Job: the catch on a cargo door that the lock's bolt drops into, which also tells a sensor that the door is shut. Two per robot, 6,000 a year.

Origin on the bolt's axis, level with the door's top edge; y points into the robot. The bolt is 7 mm square, comes from above and ends at z −5. Its rear face is flat and its front is bevelled, so a closing door can push it up. An inductive sensor, 8 mm across, looks down at (23, 5) from z 1 and needs steel within 4 mm. The door's inner panel is at y −17 and takes two 3.5 mm tapping screws at x ±8, z −29. The bay's liner starts at y 16.5.

Someone pulling at the locked door puts 130 N on the bolt. Allow for a door that hangs a millimetre off.

The sensor needs steel and the bolt needs a hole, and one bent plate gives both. It is 2 mm S235, laser cut with one bend and zinc plated.

The level part lies 1.5 mm below the door's edge, which leaves 2.5 mm to the sensor. A wing reaches out under it. The window is 11 × 9.4 mm: 2 mm of play each side along the door and 1.2 mm across it, for a door that hangs off. Behind the window 4.3 mm of steel takes the pull.

The flange is 30 mm wide and runs down the panel past the screws. The pull bends it over the screw heads: 130 × 23 / 20 = 150 MPa, under the 235 MPa yield. Below the screws it goes on for 7 mm, so that it bears on the panel and doesn't tip.

The model, in build123d:

```python
"""Striker. Here z = 0 is the underside of its level part, 3.5 mm below the door's top edge."""

import math
from build123d import *

SIDES = (1, -1)
CLEAR = {2: 2.4, 3: 3.4, 3.5: 4, 4: 4.5, 4.2: 4.6, 5: 5.5, 6: 6.6, 8: 9}
STRIKER_T = 2
PANEL_Y = -164
KNUCKLE_H = 54
KNUCKLE_DROP = 2
KNUCKLE_SCREW_Z = KNUCKLE_H / 2
LOCK_X = -100
LOCK_Y = -147
LATCH_AT = (LOCK_X + 23, LOCK_Y + 5)


def tan(degrees):
    return math.tan(math.radians(degrees))


def rod(at, way, d, length, draft=0):
    """A cylinder from a point along a direction; with draft it grows on its way."""
    plane = Plane(at, z_dir=way)
    return Solid.make_cone(d / 2, d / 2 + length * tan(draft), length, plane) if draft else Solid.make_cylinder(d / 2, length, plane)


def outline(corners):
    """A face through corners (x, y) or (x, y, radius)."""
    if sum(a[0] * b[1] - a[1] * b[0] for a, b in zip(corners, [*corners[1:], corners[0]])) < 0:
        corners = corners[::-1]
    with BuildSketch() as sketch:
        Polygon(*[c[:2] for c in corners], align=None)
        for x, y, radius in (c for c in corners if len(c) == 3 and c[2]):
            fillet(sketch.vertices().sort_by_distance((x, y, 0))[0], radius)
    return sketch.sketch.face()


def prism(plane, corners, depth, taper=0):
    with BuildPart() as part:
        with BuildSketch(plane):
            add(outline(corners))
        extrude(amount=depth, taper=taper)
    return part.part.solid()


def flange(middle, out, width, t, reach, height, radius=None):
    """A square flange that leaves the underside of a level sheet at `middle`; its outer face lies `reach` further out, its end `height` above the underside."""
    radius = radius or t
    near, far = (0, t) if height > 0 else (t, 0)
    corners = [(-1, near), (reach, near, radius + t), (reach, height), (reach - t, height), (reach - t, far, radius), (-1, far)]
    return prism(Plane(middle, x_dir=out, z_dir=Vector(out).cross(Vector(0, 0, 1))).offset(-width / 2), corners, width)


STRIKER_DROP = 3.5  # its underside below the door's top edge

screw_z = STRIKER_DROP - KNUCKLE_DROP - KNUCKLE_H + KNUCKLE_SCREW_Z
with BuildPart() as striker:
    with BuildSketch():
        wing = LATCH_AT[0] - LOCK_X + 5.5  # under the latch sensor
        add(outline([(-15, -8), (wing, -8, 2), (wing, 9, 1), (-15, 9, 4)]))
        RectangleRounded(11, 9.4, 1, mode=Mode.SUBTRACT)
    extrude(amount=STRIKER_T)
    add(flange((0, -8, 0), (0, -1, 0), 30, STRIKER_T, LOCK_Y - 8 - PANEL_Y, screw_z - 7))
    add([rod((s * 8, PANEL_Y - LOCK_Y, screw_z), (0, 1, 0), CLEAR[3.5] + 0.2, 2) for s in SIDES], mode=Mode.SUBTRACT)

result = striker.part
```
